Three things in an RF matching network must be joined by one conductor: the input pin, a shunt coil and a series coil. Up to 14 A at 13.56 MHz circulates between the two coils; the pin brings only 1.4 A.

Datum: the shunt coil's lead, where it ends. x runs right, y to the rear, and heights are from the lead's end.

- **Shunt lead:** 3 mm wire, coming up from below at (0, 0).
- **Series lead:** the same wire, ending at the same height, at (32.5, 6).
- **Input pin:** 2 mm across, level, its axis 2 mm down. It comes from the rear along x = 0 and ends at y = 40. A current sensor round it reaches forward to y = 49.9.

Keep 3 mm from these:

- another conductor at the same level, 12 mm wide, along x = 15 from y = −12 to a round end centred on y = 21
- an earthed wall at x = −10.5
- capacitor plates 3 mm up.

80 a year.

A straight run between the coils would cross the other conductor and short to it. The strap therefore goes round that conductor's end as a flat U, and passes the input pin on the way.

It is laser-cut from copper sheet and silver plated, since RF current runs in the skin. The legs are 40 and 34 long and the crossbar 32.5, between centres. At 12 wide the left leg clears the other conductor by 15 − 6 − 6 = 3 mm and the right leg by 5.5. The earthed wall is 4.5 away.

The thickness is 1. The pin's top lies 1 below the ends of the leads, so a flat strap fits between the two levels with no bend. The pin lies along its underside for 6 mm and is soldered there.

Each coil lead enters a 3.15 hole, which leaves a thin gap for solder.

The whole path would have 0.00093 × 106.5/26 = 3.8 milliohms if the current spread evenly round the section. It crowds to the strap's edges, which can nearly double that: allow 7 milliohms, or 1.4 W at 14 A.

The model, in FreeCAD:

```python
"""Feed strap. z = 0 is its underside, 1 below the brief's datum; x and y are the brief's."""

import math

import FreeCAD as App
import Part
from FreeCAD import Vector

WIDTH = 590
HOOD_X = 416
AXIS_X = (HOOD_X + WIDTH) / 2
CAP_X = (AXIS_X - 34, AXIS_X + 34)
STRAP_T = 1
STRAP_W = 12
BRACKET_Y = 359
COIL_WIRE = 3
COIL_R = 15
COIL_PITCH = 6
COIL_TURNS = 5.5
COIL_Y = 316
SHUNT_PITCH, SHUNT_TURNS, SHUNT_Y = 8, 2.5, 275
COIL_HOLE = COIL_WIRE + 0.15  # in the straps, for solder
JACK_X = 454
JACK_PIN_L = 24

COIL_L = COIL_PITCH * COIL_TURNS
COIL_ENDS = [(AXIS_X - COIL_L / 2, COIL_Y - COIL_R), (AXIS_X + COIL_L / 2, COIL_Y + COIL_R)]
SHUNT_ENDS = [(CAP_X[0] - COIL_R, SHUNT_Y + SHUNT_PITCH * SHUNT_TURNS), (CAP_X[0] + COIL_R, SHUNT_Y)]  # the first enters this strap
JACK_TIP = (JACK_X, BRACKET_Y - JACK_PIN_L)

nodes = [SHUNT_ENDS[0], JACK_TIP, (COIL_ENDS[0][0], JACK_TIP[1]), COIL_ENDS[0]]
holes = [COIL_HOLE, 0, 0, COIL_HOLE]

points = [Vector(x - nodes[0][0], y - nodes[0][1], 0) for x, y in nodes]
a, b, c, d = points

# Outline: round ends and outer corners, sharp inner corners
r = STRAP_W / 2
k = r * math.sqrt(0.5)
left, right = Vector(-r, 0, 0), Vector(r, 0, 0)
down, up = Vector(0, -r, 0), Vector(0, r, 0)
inner_b = b + right + down
inner_c = c + left + down
outline = [
    Part.LineSegment(a + left, b + left),
    Part.Arc(b + left, b + Vector(-k, k, 0), b + up),
    Part.LineSegment(b + up, c + up),
    Part.Arc(c + up, c + Vector(k, k, 0), c + right),
    Part.LineSegment(c + right, d + right),
    Part.Arc(d + right, d + down, d + left),
    Part.LineSegment(d + left, inner_c),
    Part.LineSegment(inner_c, inner_b),
    Part.LineSegment(inner_b, a + right),
    Part.Arc(a + right, a + down, a + left),
]
part = Part.Face(Part.Wire([edge.toShape() for edge in outline])).extrude(Vector(0, 0, STRAP_T))

for point, diameter in zip(points, holes):
    if diameter:
        part = part.cut(Part.makeCylinder(diameter / 2, STRAP_T, point))

result = part
Part.show(result)
```
